A radio module in a closed plastic housing gives off 2.5 W, and the air round it may already be warm. Please design the part that spreads this heat.

Positions are from the robot's axis, x to the right, y to the back, on a circuit board that spans x ±46 and y -5 to 55. The module is 40.5 mm square and 2.8 high, centred at (0, 31). A soft thermal pad, 30 x 30 x 3.5 and 3 W/mK, lies on it. Four standoffs 6 mm high, with M3 threads on top, stand at x ±41, y 14 and 48.

Antenna leads are plugged in from above at (-40, 26), (-40, 34) and (40, 2), and a speaker lead at (29.5, 5.2). These places must stay open after your part is fitted. Stay within the board's outline. The robot is made 2,000 times a year.

A flat plate on the four standoffs is enough, but it needs a thicker pad. It lies 6 mm over the board, which leaves 3.2 over the module, so a pad of 3.5 is squeezed by only 0.3. The thickness of such pads scatters by some 10%, and one of 3.15 ends 0.05 short of the plate. So the pad's designer is asked for one of 30 x 30 x 4, still soft and of 3 W/mK: even at 3.6 it stands 0.4 higher than the gap, and is pressed on; at 4.4 it is squeezed by 1.2 at most, or 27%. Plate and standoffs stay the same for it. The model below holds only the plate. Through the pad, 2.5 W cost about 3 K.

The plate is 92 x 44 mm. Its front edge at y 9 leaves the two front plugs free. A bay 18 deep and 22 wide in the left edge opens the two antenna sockets. What remains is 36 cm² a side, against 16 for the module's own top. Less the 9 cm² under the pad, both sides at 10 W/m²K mean some 40 K above the air inside, if the plate takes all the heat; this needs a test.

It is laser-cut from 1 mm aluminium 5052, which conducts well and needs no bends. The 3.4 mm holes take up the standoffs' scatter. All corners are rounded and the edges tumbled, so they don't cut the thin antenna leads.

The model, in OpenSCAD:

```openscad
// Heat spreader.

$fn = 96;

board_screws = [[41, 14], [41, 48], [-41, 14], [-41, 48]];

// Spreader: width, front, back and corner radius
width = 92;
front = 9;
back = 53;
radius = 4;
spreader_t = 1;
spreader_hole = 3.4;

// Bay: it leaves the left antenna sockets open from above
deep = 18;
wide = 22;
bay_radius = 4;
mouth_radius = 2;

module rounded_rectangle(size, r) {
    offset(r = r)
        square([size[0] - 2 * r, size[1] - 2 * r], center = true);
}

// The plate with its bay, the corners of the bay's mouth rounded
module outline() {
    offset(r = mouth_radius)
        offset(delta = -mouth_radius)
            translate([0, (front + back) / 2])
                difference() {
                    rounded_rectangle([width, back - front], radius);
                    translate([-width / 2, 0])
                        rounded_rectangle([2 * deep, wide], bay_radius);
                }
}

linear_extrude(height = spreader_t)
    difference() {
        outline();
        // Holes for the screws in the four standoffs
        for (p = board_screws)
            translate(p)
                circle(d = spreader_hole);
    }
```
